- Joins two pneumatic pistons in line and brings air from behind the rear one to the front stage.
- Datum: the front piston's rear face, in mm backward, tool open. Stroke: 12 forward.
- Front piston: a 6 H7 hole through 5 mm of metal. A rod with an M6 thread, 11 deep, bears on its far side. A 6 × 1 O-ring seals in the hole, in a recess 7.6 in diameter and 1.5 deep at that far side.
- Rear piston: front face at 28.5, with an 8 H8 bore 4.5 deep, then M6 to its rear face at 43.5. Also a 6 × 1 O-ring.
- A fixed wall has an 8.2 bore with an 8 × 1.5 rod seal at 7.5 to 9.5. Ahead of it, a 13 mm gallery from 1.5 to 6 must receive the air.
- Air: 0.5 MPa. Rear piston: 428 N push. Sudden stop: 4 kN pull in front (estimate).
- Tightening: 3 N m in front, 2 N m behind.
- Yearly need: 300.

The threads decide the steel. In front, a solid 4.8 mm relief takes the sudden stop at 4,000/18.1 = 221 MPa. Behind, a 3.3 mm bore leaves 9.54 mm², and tightening (about 1,670 N) gives 175 MPa. Hence 42CrMo4, turned, ground and nickel plated.

The 7.94 mm body slides in the rod seal. The air bore runs from the rear end to a 2.5 mm cross hole centred at 4.5 mm. When open this sits in the gallery, and it moves forward from there, so it never crosses the seal. An undercut around the hole keeps its edges below the running surface.

A collar 11 mm in diameter bears on the front piston and has flats 9 mm apart for a spanner. Ahead of it a plain 5.95 mm neck gives the front O-ring a smooth seat. The rear O-ring has a groove of its own near the rear shoulder.

The part in CadQuery (millimetres):

```python
"""Link rod. Joins the pistons and carries the air to the front stage. Its front shoulder is z = 0."""

import math
import cadquery as cq

M6 = 6
EDGE_BREAK = 0.3
DRILL_POINT = 140
FLANGE_X = 133
FLANGE_T = 5
BARREL_L = 41.5
DIVIDER_T = 3.5
FRONT_BARREL_X = FLANGE_X + FLANGE_T
DIVIDER_X = FRONT_BARREL_X + BARREL_L
REAR_BARREL_X = DIVIDER_X + DIVIDER_T
CAP_X = REAR_BARREL_X + BARREL_L
SEAL_SPIGOT_L = 5
PISTON_L = 15
CUP_DEPTH = 10
PILOT_L = 4.5
PAD_T = 5
PAD_RECESS = 2
REAR_ROOM, FRONT_ROOM = PAD_T - PAD_RECESS, 1.5  # air behind each piston at rest
REAR_PISTON_X = CAP_X - SEAL_SPIGOT_L - REAR_ROOM - PISTON_L
FRONT_PISTON_X = DIVIDER_X - SEAL_SPIGOT_L - FRONT_ROOM - PISTON_L
LINK_PLAY = 0.06
LINK_D = 8  # link rod, with its collar, stubs, grooves and air passage
LINK_X = FRONT_PISTON_X + PISTON_L
LINK_L = REAR_PISTON_X + PILOT_L - LINK_X
LINK_NECK_L, LINK_FRONT_STUB, LINK_REAR_STUB = PISTON_L - CUP_DEPTH, 14, 9.5
LINK_NECK_D, LINK_RELIEF_D, LINK_RELIEF_W = M6 - 0.05, 4.8, 1.5
LINK_COLLAR_D, LINK_COLLAR_L, LINK_FLATS = 11, 3, 9  # the collar bears on the front piston, and has flats for the spanner
LINK_UNDERCUT_D, LINK_UNDERCUT_W = 7.5, 3
LINK_GROOVE_D, LINK_GROOVE_W, LINK_GROOVE_AT = 6.4, 1.5, 1.2
AIR_BORE, AIR_DEPTH, CROSS_HOLE, CROSS_AT = 3.3, 39.5, 2.5, LINK_COLLAR_L + LINK_UNDERCUT_W / 2


def groove(radius, root_d, start, width):
    """Section points of a groove in a diameter, toward +z."""
    return [(radius, start), (root_d / 2, start), (root_d / 2, start + width), (radius, start + width)]


def drill_tip(d):
    return d / 2 / math.tan(math.radians(DRILL_POINT / 2))


r, neck, thread, root = (LINK_D - LINK_PLAY) / 2, LINK_NECK_D / 2, M6 / 2, LINK_RELIEF_D / 2
tip, end, nose = -LINK_FRONT_STUB, LINK_L + LINK_REAR_STUB, thread - root
relief = -LINK_NECK_L - LINK_RELIEF_W
section = [
    (0, tip), (root, tip), (thread, tip + nose), (thread, relief), (root, relief), (root, -LINK_NECK_L), (neck, -LINK_NECK_L), (neck, 0),
    (LINK_COLLAR_D / 2, 0), *groove(LINK_COLLAR_D / 2, LINK_UNDERCUT_D, LINK_COLLAR_L, LINK_UNDERCUT_W)[:3], (r, LINK_COLLAR_L + LINK_UNDERCUT_W),
    *groove(r, LINK_GROOVE_D, LINK_L - LINK_GROOVE_AT - LINK_GROOVE_W, LINK_GROOVE_W), (r, LINK_L - EDGE_BREAK), (r - EDGE_BREAK, LINK_L),
    (root, LINK_L), (root, LINK_L + LINK_RELIEF_W), (thread, LINK_L + LINK_RELIEF_W), (thread, end - nose), (root, end),
    (AIR_BORE / 2, end), (AIR_BORE / 2, end - AIR_DEPTH + drill_tip(AIR_BORE)), (0, end - AIR_DEPTH)]

# spanner flats
flats = (
    cq.Workplane("XY")
    .rarray(LINK_FLATS + LINK_COLLAR_D, 1, 2, 1)
    .rect(LINK_COLLAR_D, LINK_COLLAR_D)
    .extrude(LINK_COLLAR_L)
)
cross_hole = cq.Workplane("YZ").center(0, CROSS_AT).circle(CROSS_HOLE / 2).extrude(LINK_D, both=True)

rod = (
    cq.Workplane("XZ")
    .polyline(section)
    .close()
    .revolve(360, (0, 0, 0), (0, 1, 0))
    .cut(flats)
    .cut(cross_hole)
)

result = rod
```
